Twenty of these are needed a year, two for each small foam cutter, to hold a horizontal slide rail above a 4 mm base board. The rail is a plastic channel 30 mm wide that stands on edge with its open side and two beads toward the post; its centre is 34.5 mm and its top 49.5 mm above the board, where a cemented cap reaches from the post back over the rail, and on the centre line a pillar with an M2 thread ends level with the beads. The posts stand 280 mm apart and must leave at least 260 mm between them for a slider that stops against their sides with up to 4.5 N, while a sheet holder sweeps past 27 mm in front of the beads.

The post is a short bar of PVC flat, 11 x 6 mm, sawn to 49.5 mm so that its top is level with the rail's and the cap can bear on both.

One 2.2 mm hole, 34.5 mm up, takes an M2 screw into the pillar. It draws both beads against the flat back of the post, so the rail needs no other clamp.

The foot is tapped M3, 9.5 mm deep, for a screw through the board. The 6 mm thickness leaves 1.5 mm of PVC on each side of that thread.

The slider's 4.5 N at 34.5 mm gives 155 N mm at the foot. Across the 11 mm width that is about 1.3 MPa, so the bar could be weaker; the thread sets its thickness. Two posts 11 mm wide leave 269 mm between them. Sawing, a drill jig and a tap are all it needs.

CAD program (CadQuery, mm):

```python
"""Post. A bar that stands in front of the rail, whose two beads one screw draws against it."""

import cadquery as cq

CLEAR = {2: 2.2, 2.5: 2.7, 3: 3.4}
BASE_T = 4
FOOT_H = 3
DECK = FOOT_H + BASE_T  # the board's top above the table, on the board's own 3 mm feet; RAIL_Z too counts from the table, but the post's z = 0 is the board's top
TRUNK_W = 30
EDGE = 0.3  # chamfer at the mouth of the thread
RAIL_Z = 41.5
POST_W = 11
POST_T = 6
POST_H = RAIL_Z + TRUNK_W / 2 - DECK
POST_TAP = 9.5

post = (
    cq.Workplane("XY")
    .box(POST_W, POST_T, POST_H, centered=(True, True, False))
    .faces(">Y")
    .workplane(origin=(0, 0, RAIL_Z - DECK))
    .hole(CLEAR[2])
    .faces("<Z")
    .workplane(origin=(0, 0, 0))
    .cskHole(3, 3 + 2 * EDGE, 90, depth=POST_TAP)  # M3
)

result = post
```
